This is the body of a 590 g electric flying wing that is thrown by hand and lands on its belly; 5,000 are needed a year. Measure from the centre line, the nose and the chord plane (x, y, z, in mm). Outer wings with a section from y 147 to 372 butt against it at x ±166, located on a tongue 37 wide and 7 thick at y 230.5. Each lifts with 9 N at x 290 and so bends the joint with 1.12 N·m through a 6 mm tube in a 7.2 mm sleeve at y 264, z 3. A battery of 105 × 34 × 25 mm, on a base 4 mm thick, must slide fore and aft to set the balance. A lift-off hatch closes the top from y 31 to 305, held by magnets of 8 × 2 mm. Two tabs a side, with tangs of 16 × 16 × 2.4 mm glued into the root face at y 182 and 286, hold the wings by M3 screws. Speed controller, flight board and receiver lie beside the battery. A 19 mm square camera looks forward from the left pod, 96.5 mm from the centre line; a video transmitter of 25 × 32 mm hangs in the right underside, 88 mm from the centre line at y 189, with its aerial up through the wing. At the tail, y 354, a round-ended plate of 57.8 × 32.8 × 6 mm carries the motor and pushes forward with 8 N; leads and air pass through it.

Most of the volume here is plain filling, so low density counts most: solid bead foam, steam-moulded in one piece. The mould also forms the pockets, with 2° of draft in the battery channel.

The sleeve stands in the mould. Foam closes round it on both sides of the equipment bay and carries it on a saddle across the bay, so the bending is spread without a glued joint. The battery channel is 35 mm wide at its floor, half a millimetre clear on each side, and 155 mm long, which leaves 50 mm for the pack's travel and its leads together. Its floor lies at z -12 and leaves about 10 to 14 mm of foam above the belly on the centre line.

The motor's plate sinks 6 mm into the tail and rests on a shoulder about 3 mm wide round the passage for leads and air. Thrust presses it on with 8 N / 480 mm² = 0.017 MPa, so the glue only has to hold it in. The body blends down to the outer wing's section at the joint.

CAD program (build123d, mm):

```python
"""Centre section."""

import math
from functools import cache
from build123d import *

CHORD_HEIGHT = 26  # chord plane over the floor, lying on the belly
DRAFT = 2
GLUE = 0.1
UPPER = [(0, 0), (0.02, 0.33), (0.08, 0.66), (0.18, 0.9), (0.3, 0.97), (0.45, 0.85), (0.6, 0.62), (0.8, 0.21), (0.9, 0.08), (1, 0)]
LOWER = [(0, 0), (0.02, 0.42), (0.08, 0.8), (0.22, 1)]
FLAT_FROM, FLAT_TO = 0.6, 0.87
FLAT_DEPTH = 3
HALF_EDGE = 1.5  # half of the blunt trailing edge
ROOT_X = 166
TAIL_Y = 354
CENTRE_STATIONS = [
    (0, 0, TAIL_Y, 40, 25.5, CHORD_HEIGHT, 20),
    (13, 2.5, TAIL_Y, 39, 25.5, 25.5, 20),
    (26, 10.5, TAIL_Y, 36.5, 25, 23.5, 19),
    (39, 24, 353.5, 32.5, 24, 20, 15),
    (52, 42, 353, 27.5, 22, 15, 9),
    (66, 61, 352.5, 22.5, 19, 10, 4),
    (82, 78.5, 352, 19.3, 15, 6.5, 2),
    (98, 93, 352, 17.5, 12.5, 5, HALF_EDGE),
    (115, 108, 355, 16.5, 11, 4.2, HALF_EDGE),
    (132, 122, 360.5, 15.5, 9.7, 3.7, HALF_EDGE),
    (149, 135, 366, 15, 8.8, 3.3, HALF_EDGE),
    (158, 141.5, 369, 14.7, 8.4, 3.1, HALF_EDGE),
    (ROOT_X, 147, 372, 14.5, 8, FLAT_DEPTH, HALF_EDGE),
]
ARCH = [(1, 0), (0.92, 0.33), (0.75, 0.64), (0.42, 0.9)]
HUMP = [(26, 35.5, 25.5), (44, 49, 32.5), (66, 63, 38), (95, 75.5, 42.5), (130, 79.5, 45), (165, 78, 45), (200, 72.5, 43), (235, 64, 39.5), (270, 54.5, 35), (305, 45.5, 29.5), (330, 42, 26), (353, 39, 23)]
HATCH_END = 305
SEAM = [(0, 31), (16, 32), (30, 37), (42, 46), (54, 61), (63, 77), (68, 96), (69, 126), (66, 173), (59, 220), (51, 267), (44, HATCH_END)]
LEDGE_Z, RAMP_Y, RAMP_Z = 10, (258, 298), 3
MAGNET_D, MAGNET_H = 8, 2
MAGNETS = [(42, 65), (-42, 65), (48.5, 240), (-48.5, 240)]
BAY_FLOOR = -12
CHANNEL_WIDTH, CHANNEL_Y = 35, (38, 194)
FRONT_POCKET = [(49, 74), (55, 94), (57, 112), (57, 136)]
REAR_POCKET = [(57, 148), (52, 194)]
STRAP_Y, STRAP_RECESS = 115.5, (96, 19, 3)
NOSE_LOBES_Y, NOSE_LOBES, NOSE_SCOOP_Y, NOSE_SCOOP_D = 55, (64, 13), 47, 24
RIB_NOTCH = (26, -4)
EQUIPMENT_BAY = [(46.5, 206), (33, HATCH_END - 1)]
POD_X, POD_WIDTH, POD_Y, POD_TOP, POD_BOTTOM = 95, 38, (62, 136), 11, -12
POD_SEAT_X, POD_SEAT_END, POD_SEAT_WIDTH, POD_MOUTH, POD_FLOOR = 96.5, 82, 27, 17, -7
POD_NOTCH_X, POD_NOTCH_WIDTH, POD_NOTCH_FLOOR, POD_SLIT_Y, POD_SLIT_WIDTH = 87, 8, 3, 103, 1.7
AERIAL_HOLE, AERIAL_HOLE_D = (92, 161), 6.5
VIDEO_RECESS_AT, VIDEO_RECESS, VIDEO_STEP, VIDEO_ROOF, VIDEO_MARK_D = (88, 189), (28, 44), (45, 56), 0, 18
AERIAL_ROOF, VIDEO_SLIT_ROOF = -3, -2.5
FINGER_AT, FINGER, FINGER_ROOF = (42, 176), (21, 43), -17
WIRE_Y, WIRE_WIDTH, WIRE_ROOF, VIDEO_SLIT_X = 253.5, 2.1, 1, 82  # the slits pinch the leads
PORT_X, PORT = 35, (12, 6)  # the slit's way into the bay, wide enough for a servo socket or the transmitter's plug
TONGUE_Y, TONGUE, TONGUE_Z = 230.5, (16, 37, 7), 3.5
TAB_X, TABS = ROOT_X + 5.6, [(182, 4.5), (286, 3)]  # y and the height of the face on which tab and socket meet
LUG = (11, 23, 6)
TANG = (16, 16, 2.4)
SPAR_Y = 264
SPAR_Z = 3
SLEEVE_D = 7.2
SADDLE_WIDTH = 12
MOTOR_Z, TUNNEL, PASSAGE = 1, (58, 33), (52, 26)
FIREWALL_THICK = 6
FIREWALL_Y = TAIL_Y - FIREWALL_THICK
XT60 = (16, 8, 16)
XT60_Y = 221
PLINTH, PLINTH_TOP = (22, XT60[2]), RIB_NOTCH[1]
AIRFRAME = Pos(0, 0, CHORD_HEIGHT) * Rot(0, 0, 180)


def slope(degrees):
    return math.tan(math.radians(degrees))


def both(*shapes):
    return [*shapes, *(s.mirror(Plane.YZ) for s in shapes)]


def rounded(points, radius=0):
    """A flat outline through points, with round corners."""
    with BuildSketch() as outline:
        Polygon(*points, align=None)
        if radius:
            fillet(outline.vertices(), radius)
    return outline.face()


def oblong(at, size, radius=0):
    return rounded([(at[0] + a * size[0] / 2, at[1] + b * size[1] / 2) for a, b in ((-1, -1), (1, -1), (1, 1), (-1, 1))], radius)


def stadium(at, size):
    with BuildSketch() as outline:
        with Locations(at):
            SlotOverall(max(size), min(size), rotation=0 if size[0] > size[1] else 90)
    return outline.face()


def disc(at, d):
    return Face(Wire.make_circle(d / 2, Plane(tuple(at) + (0,))))


def strip(a, b, width):
    """A band of that width from a to b."""
    a, b = Vector(a), Vector(b)
    across = (b - a).normalized().cross(Vector(0, 0, -width / 2))
    return rounded([(p.X, p.Y) for p in (a + across, b + across, b - across, a - across)])


def symmetric(points, radius):
    return rounded([*points, *((-x, y) for x, y in points[::-1])], radius)


def drafted(outline, floor, mouth, draft=DRAFT, on=Plane.XY):
    """A pocket or boss that has this outline at floor and widens toward mouth."""
    narrow = outline.outer_wire()
    wide = narrow.offset_2d(abs(mouth - floor) * slope(draft), kind=Kind.INTERSECTION)
    return Solid.make_loft([on * Pos(0, 0, floor) * narrow, on * Pos(0, 0, mouth) * wide], ruled=True)


def aerofoil(x, lead, trail, top, belly, flat, tail=HALF_EDGE, z=0, cant=0):
    """The wing section at a station; cant leans it for the winglet."""
    chord, lean = trail - lead, slope(DRAFT)
    up, aft = Vector(0, 0, 1).rotate(Axis.Y, -cant), Vector(0, 1, 0)

    def at(along, height):
        return Vector(x, lead + along * chord, z) + up * height

    upper = [at(f, top * h + HALF_EDGE * f) for f, h in UPPER]
    lower = [*((f, -belly * h) for f, h in LOWER), (0.42, -0.42 * belly - 0.58 * flat), (FLAT_FROM, -flat)]
    heel = at(1, -tail) - aft * lean * (tail + HALF_EDGE)
    return Face(Wire([
        Edge.make_spline(upper, [(up + aft * lean) * 2.4 * top, (upper[-1] - upper[-2]) * 19], parameters=[math.sqrt(f) for f, _ in UPPER], scale=False),
        Edge.make_line(upper[-1], heel),
        Edge.make_bezier(heel, at((1 + FLAT_TO) / 2, -flat), at(FLAT_TO, -flat)),
        Edge.make_line(at(FLAT_TO, -flat), at(FLAT_FROM, -flat)),
        Edge.make_spline([at(*p) for p in lower], [(aft * lean - up) * 3 * belly, aft * 1.55 * chord], parameters=[math.sqrt(f) for f, _ in lower], scale=False),
    ]))


def arched(rows):
    """A body on the chord plane through arches; both ends lean in, for draft."""
    leans = [slope(DRAFT), *[0] * (len(rows) - 2), -slope(DRAFT)]
    arches = []
    for (y, half, crown), lean in zip(rows, leans):
        shape = [*ARCH, (0, 1), *((-a, b) for a, b in ARCH[::-1])]
        points = [(half * a, y + lean * crown * b, crown * b) for a, b in shape]
        arches.append(Face(Wire([Edge.make_spline(points, parameters=list(range(len(points)))), Edge.make_line(points[-1], points[0])])))
    with BuildPart() as body:
        loft(arches)
    return body.solid()


@cache
def centre_wing():
    """The blended wing from joint to joint, with nose and belly."""
    with BuildPart() as wing:
        loft([*(aerofoil(-x, *sizes) for x, *sizes in CENTRE_STATIONS[:0:-1]), *(aerofoil(*row) for row in CENTRE_STATIONS)])
    return wing.solid()


@cache
def hump():
    return arched(HUMP)


def pod():
    """A round-nosed block on the leading edge; its sides are barrelled, for draft."""
    (front, back), half = POD_Y, POD_WIDTH / 2
    with BuildPart() as body:
        with BuildSketch(Plane.YZ.offset(POD_X)) as side:
            Polygon((front, POD_BOTTOM), (front + 30, POD_BOTTOM), (back, -4), (back, POD_TOP), (front, POD_TOP), align=None)
            fillet([v for v in side.vertices() if abs(v.X - front - 30) < 1], 60)
            fillet(side.vertices().group_by(Axis.X)[0], POD_TOP)
        extrude(amount=POD_WIDTH, both=True)
        with BuildSketch(Plane.XZ.offset(-back - 1)):
            with BuildLine():
                arcs = [ThreePointArc(*((POD_X + way * (half - abs(z) * slope(2 * DRAFT)), z) for z in (-20, 0, 20))) for way in (1, -1)]
                for end in (0, 1):
                    Line(arcs[0] @ end, arcs[1] @ end)
            make_face()
        extrude(amount=back - front + 2, mode=Mode.INTERSECT)
        fillet([e for e in body.edges() if abs(e.center().X - POD_X) > half - 3 and e.center().Y < back - 0.1], 3)
    return body.solid()


def tongue(play=0):
    """The locating tongue on the left root face, or with play its pocket."""
    reach, length, thick = TONGUE
    front, back, end = TONGUE_Y - length / 2 - play, TONGUE_Y + length / 2 + play, ROOT_X + reach + play
    with BuildPart() as body:
        with BuildSketch(Plane.XY.offset(TONGUE_Z)) as plan:
            Polygon((ROOT_X - 2, front), (end, front + 1), (end, back - 1), (ROOT_X - 2, back), align=None)
            fillet(plan.vertices().group_by(Axis.X)[-1], 5)
        extrude(amount=thick, both=True)
        with BuildSketch(Plane.XZ.offset(-TONGUE_Y)):
            half = thick / 2 + play
            Polygon((ROOT_X - 3, TONGUE_Z - half), (end + 1, TONGUE_Z - half + 0.5), (end + 1, TONGUE_Z + half - 0.5), (ROOT_X - 3, TONGUE_Z + half), align=None)
        extrude(amount=length, both=True, mode=Mode.INTERSECT)
    return body.solid()


def tang_slot(y, z, way):
    """The slot for a tang that points inboard (way -1) or outboard (1)."""
    end = TAB_X + way * (LUG[0] / 2 + TANG[0] + GLUE)
    return drafted(oblong((y, z - way * TANG[2] / 2), (TANG[1] + GLUE, TANG[2] + GLUE)), end, ROOT_X - way, 0.5, Plane.YZ)


def sleeve_room(start, end):
    """The place of a sleeve, which stands in the mould and is moulded over."""
    return Solid.make_cylinder(SLEEVE_D / 2, end - start, Plane((start, SPAR_Y, SPAR_Z), z_dir=(1, 0, 0)))


def seam_outline(grow, z):
    half = [(x + grow * min(x / 40, 1), y - grow * max(1 - x / 60, 0) * (y < 100) + grow * (y == HATCH_END)) for x, y in SEAM]
    points = [*((-x, y, z) for x, y in half[:0:-1]), *((x, y, z) for x, y in half)]
    steps = [math.dist(a, b) for a, b in zip(SEAM, SEAM[1:])]
    run = [sum(steps[:k]) for k in range(len(SEAM))]
    return Face(Wire([Edge.make_spline(points, parameters=[*(-s for s in run[:0:-1]), *run]), Edge.make_line(points[-1], points[0])]))


def under_ledge(lift=0):
    """All that lies below the ledge on which the hatch sits."""
    with BuildPart() as below:
        with BuildSketch(Plane.YZ):
            Polygon((-60, -60), (420, -60), (420, RAMP_Z + lift), (RAMP_Y[1], RAMP_Z + lift), (RAMP_Y[0], LEDGE_Z + lift), (-60, LEDGE_Z + lift), align=None)
        extrude(amount=150, both=True)
    return below.solid()


def hatch_prism(foot, head):
    """The hatch's outline from the ledge upward, larger by foot at the chord plane and by head at the top."""
    with BuildPart() as prism:
        loft([seam_outline(foot, 1), seam_outline(head, 50)], ruled=True)
        add(under_ledge(), mode=Mode.SUBTRACT)
    return prism.solid()


@cache
def centre_skin():
    with BuildPart() as skin:
        add(centre_wing())
        add(hump().split(Plane.XZ.offset(5 - HATCH_END), Keep.BOTTOM))
        add(both(pod(), tongue()))
    return skin.solid()


@cache
def centre_top_pockets():
    """Hatch seat, battery bay, equipment bay with the main plug's plinth and the sleeve's saddle, pod seats and their wire slits."""
    mouth, over = LEDGE_Z + 1, 25
    channel_length = CHANNEL_Y[1] - CHANNEL_Y[0]
    cheek = POD_SEAT_END - 14
    pod_seat = rounded([(POD_SEAT_X + x, y) for x, y in (
        (-POD_MOUTH / 2, 58), (POD_MOUTH / 2, 58), (POD_MOUTH / 2, cheek), (POD_SEAT_WIDTH / 2, cheek + 7), (POD_SEAT_WIDTH / 2, POD_SEAT_END),
        (-POD_SEAT_WIDTH / 2, POD_SEAT_END), (-POD_SEAT_WIDTH / 2, cheek + 7), (-POD_MOUTH / 2, cheek))])
    plinth = drafted(oblong((0, XT60_Y + PLINTH[1] / 2), PLINTH, 2), PLINTH_TOP, BAY_FLOOR - 1)
    saddle = drafted(oblong((0, SPAR_Y), (2 * EQUIPMENT_BAY[0][0], SADDLE_WIDTH)), SPAR_Z, BAY_FLOOR - 1)
    return [
        hatch_prism(0, 0.9),
        drafted(oblong((0, sum(CHANNEL_Y) / 2 - 0.25), (CHANNEL_WIDTH, channel_length - 0.5), 1), BAY_FLOOR, mouth),
        drafted(disc((0, NOSE_SCOOP_Y), NOSE_SCOOP_D), -2, mouth, 1),
        drafted(stadium((0, NOSE_LOBES_Y), NOSE_LOBES), -4, mouth),
        drafted(symmetric(FRONT_POCKET, 3), BAY_FLOOR, mouth),
        drafted(symmetric(REAR_POCKET, 3), BAY_FLOOR, mouth),
        drafted(oblong((0, STRAP_Y), STRAP_RECESS[:2], 2), BAY_FLOOR - STRAP_RECESS[2], BAY_FLOOR + 1),
        drafted(oblong((0, CHANNEL_Y[1] + 6), (RIB_NOTCH[0], 20)), RIB_NOTCH[1], mouth),
        drafted(symmetric(EQUIPMENT_BAY, 3), BAY_FLOOR, mouth) - plinth - saddle,
        *(drafted(disc(at, MAGNET_D + GLUE), LEDGE_Z - MAGNET_H, mouth, 1) for at in MAGNETS),
        *both(
            drafted(pod_seat, POD_FLOOR, over),
            drafted(oblong((POD_NOTCH_X, (POD_SEAT_END + POD_SLIT_Y) / 2), (POD_NOTCH_WIDTH - 1, POD_SLIT_Y - POD_SEAT_END + 2)), POD_NOTCH_FLOOR, over),
            drafted(strip((50, POD_SLIT_Y), (POD_NOTCH_X, POD_SLIT_Y), POD_SLIT_WIDTH), POD_NOTCH_FLOOR + 1, over, 0.5),
        ),
    ]


@cache
def centre_bottom_pockets():
    """Transmitter recesses with their round marks and aerial holes, finger hollows, wire slits and their ports into the bay."""
    mouth = -30
    step = drafted(oblong(VIDEO_RECESS_AT, VIDEO_STEP, 2), AERIAL_ROOF - 1, mouth) - centre_wing().moved(Pos(0, 0, 1.5))
    return both(
        step.solid(),
        drafted(oblong(VIDEO_RECESS_AT, VIDEO_RECESS, 2), VIDEO_ROOF, mouth),
        drafted(disc(VIDEO_RECESS_AT, VIDEO_MARK_D), VIDEO_ROOF + 0.8, VIDEO_ROOF - 1),
        drafted(stadium((AERIAL_HOLE[0], AERIAL_HOLE[1] + 4), (AERIAL_HOLE_D + 1.5, AERIAL_HOLE_D + 9.5)), AERIAL_ROOF, mouth, 1),
        drafted(disc(AERIAL_HOLE, AERIAL_HOLE_D - 0.2), 22, AERIAL_ROOF - 1, 1),
        drafted(stadium(FINGER_AT, (FINGER[0] - 6, FINGER[1] - 6)), FINGER_ROOF, mouth, 28),
        drafted(strip((VIDEO_SLIT_X, VIDEO_RECESS_AT[1]), (VIDEO_SLIT_X, WIRE_Y), WIRE_WIDTH), VIDEO_SLIT_ROOF, mouth, 0.5),
        drafted(disc((VIDEO_SLIT_X - 2.5, WIRE_Y - 2.5), 6.5), VIDEO_SLIT_ROOF + 0.5, mouth, 1),
        drafted(strip((PORT_X, WIRE_Y), (ROOT_X + 1, WIRE_Y), WIRE_WIDTH), WIRE_ROOF, mouth, 0.5),
        drafted(oblong((PORT_X, WIRE_Y - 1), PORT, 1), WIRE_ROOF + 1, mouth, 1),
    )


TAIL_PLANE = Plane((0, 0, MOTOR_Z), (-1, 0, 0), (0, 1, 0))


def motor_tunnel(end=TAIL_Y + 5):
    """The firewall's seat in the tail face, and the passage for leads and cooling air ahead of its shoulder."""
    return drafted(stadium((0, 0), TUNNEL), FIREWALL_Y, end, 1, TAIL_PLANE) + drafted(stadium((0, 0), [size - 2 for size in PASSAGE]), HATCH_END - 5, FIREWALL_Y + 1, 1, TAIL_PLANE)


def centre_tang_slots():
    return [tang_slot(y, z, -1) for y, z in TABS]


@cache
def make_centre_section():
    with BuildPart() as part:
        add(centre_skin())
        for pocket in (*centre_top_pockets(), *centre_bottom_pockets(), *both(*centre_tang_slots()), motor_tunnel(), sleeve_room(-ROOT_X - 1, ROOT_X + 1)):
            add(pocket, mode=Mode.SUBTRACT)
    return part.part


def at(x, y, z):
    return AIRFRAME * Pos(x, y, z)


result = make_centre_section()
```
